An air slide drives its carriage by magnets that pull through the wall of this tube. The inner steel poles are 21.5 mm across and the outer ones 24.6 mm, and both travel along it at up to 400 mm/s. Piston seals for a 7/8 in (22.2 mm) bore run inside at 100 psi; plastic bearings of 23.9 mm bore and wipers run outside. The tube stands between two flat faces that a pair of 15.8 mm steel tie rods, 441.8 mm long, would hold 436.8 mm apart. It should be clamped there with about 1 kN. Seals are pushed in, and wipers pushed on, over its ends. Each flat face is the flange of an insert, 23.78 mm across, whose coned nose opens the wipers and leads them onto the tube. 1,000 are made each year.

The wall must let the field through, so the tube is 304 stainless. Its size follows from what runs on it: 22.2 mm inside and 23.8 mm outside, a 0.8 mm wall. Pressure stresses that wall to only 0.69 x 22.2 / 1.6 = 9.6 MPa. The poles clear it by 0.35 mm inside and 0.4 mm outside.

Tube is bought with a finished bore, skimmed outside on a mandrel, faced and polished for the wipers. I face it to 436.85 mm, 0.05 mm over the gap. Tube and rods in series give about 22 kN/mm, so the clamp is about 1.1 kN at room temperature. Each tube has to be faced to suit its rods, since 0.03 mm of error already changes the force by more than half.

Inside, each end opens by 0.35 mm over 1.2 mm to lead the seals in. Outside, a 0.1 mm taper, 0.4 mm long, removes the edge that would cut a wiper.

The part in FreeCAD (millimetres):

```python
"""Cylinder tube."""

import FreeCAD as App
import Part
from FreeCAD import Vector

INCH = 25.4
STROKE = 13 * INCH
CARRIAGE_L = 79.4
BUMPER_L = 9.6
WASHER_T = 1.5
SPAN = STROKE + CARRIAGE_L + 2 * (BUMPER_L + WASHER_T)
TUBE_D = 23.8
BORE = 22.2  # 7/8 in
TUBE_EDGE, TUBE_EDGE_L = 0.1, 0.4  # the insert's nose leads the wipers up to this edge
TUBE_LEAD, TUBE_LEAD_L = 0.35, 1.2  # lead-in for U-cups and O-rings
ROD_IN = 5
ROD_L = SPAN + 2 * ROD_IN
INSERT_FLANGE, TUBE_NIP = 2.5, 0.05
TUBE_L = ROD_L - 2 * INSERT_FLANGE + TUBE_NIP


def half_section(*points):
    """Half section of a round piece about Z, from (diameter, z) corners."""
    corners = [Vector(d / 2, 0, z) for d, z in points]
    return Part.Face(Part.makePolygon(corners + corners[:1]))


end = [(BORE, TUBE_LEAD_L), (BORE + 2 * TUBE_LEAD, 0), (TUBE_D - 2 * TUBE_EDGE, 0), (TUBE_D, TUBE_EDGE_L)]
half = half_section(*end, *[(d, TUBE_L - z) for d, z in reversed(end)])
tube = half.revolve(Vector(0, 0, 0), Vector(0, 0, 1), 360)

result = tube
Part.show(result)
```
